- Holds a drone's emergency stop button at the left end of its payload rack, facing outward.
- Rack: two beams 15 mm wide, 80 mm between centrelines, flat tops level. Each has one M3 clearance hole, and these two holes are the datum line.
- Button: 12 mm threaded body reaching 24 mm behind the panel, nut 14 mm across flats, mushroom head 20 mm across. The panel may be up to 6 mm thick.
- A level 16 mm tube crosses above, its axis 28.7 mm outboard of the datum line and its underside 4 mm above the beams' tops. The head must clear it.
- On the beams, clamps begin 13.7 mm outboard of the datum line.
- Allow a 50 N push from a gloved hand.
- 30 a year, dry outdoor use.

With only 4 mm under the tube, the bracket has to be thin where it passes. A 2 mm sheet on top of the beams leaves 2 mm clear.

A 14 x 95 mm flange spans both beams, and its outer edge stops 6.7 mm short of the clamps. From its middle a tongue 26 mm wide runs outward and bends down, with its face 30 mm from the screws. The 24 mm button body lies behind it, between the beams.

The 12.2 mm hole is 13 mm below the beams' tops. The 20 mm head then sits 7 mm under the tube.

A 50 N push makes about 50 x 14 = 0.7 N m at the bend, or 40 MPa in the 26 x 2 mm section. The piece is laser-cut and bent once. 5052-H32 takes an inside radius of one thickness, where 6061-T6 might crack.

The model, in build123d:

```python
"""Stop bracket."""

from build123d import *

M3_CLEAR = 3.4
PLATE_T = 2
RAIL_Y = 40
BRACKET_CORNER = 4
STOP_FLANGE = (14, 95)
STOP_TONGUE = 26
STOP_FACE = 30
STOP_DROP = 25
BUTTON_HOLE = 12.2
BUTTON_DROP = 13
X = Vector(1, 0, 0)
Z = Vector(0, 0, 1)


def facing(point, way):
    """A place whose z points along way and whose x lies level."""
    return Location(Plane(point, x_dir=Z.cross(way) if abs(way.Z) < 0.999 else X, z_dir=way))


STOP_BOLTS = [(0, -RAIL_Y), (0, RAIL_Y)]
STOP_HOLES = [(0, BUTTON_DROP, BUTTON_HOLE)]


def bracket(flange, bolts, thick, tongue, face, drop, holes):
    """The flange lies across both cross beams; the tongue bends down between them, on a radius of one thickness, with its outside at x = face."""
    with BuildPart() as sheet:
        with BuildSketch():
            RectangleRounded(*flange, BRACKET_CORNER)
            with Locations(*bolts):
                Circle(M3_CLEAR / 2, mode=Mode.SUBTRACT)
        extrude(amount=thick)
        with BuildSketch(Plane.XZ) as section:
            Polygon((0, 0), (face - thick, 0), (face - thick, -drop), (face, -drop), (face, thick), (0, thick), align=None)
            fillet(section.vertices().sort_by_distance((face - thick, 0, 0))[0], thick)
            fillet(section.vertices().sort_by_distance((face, thick, 0))[0], 2 * thick)
        extrude(amount=tongue / 2, both=True)
        fillet(sheet.edges().filter_by(Axis.X).group_by(Axis.Z)[0], BRACKET_CORNER)
        for aside, level, d in holes:
            with Locations(facing((face, aside, -level), X)):
                Hole(d / 2, thick)
    return sheet.part


STOP_BRACKET = (STOP_FLANGE, STOP_BOLTS, PLATE_T, STOP_TONGUE, STOP_FACE, STOP_DROP, STOP_HOLES)

result = bracket(*STOP_BRACKET)
```
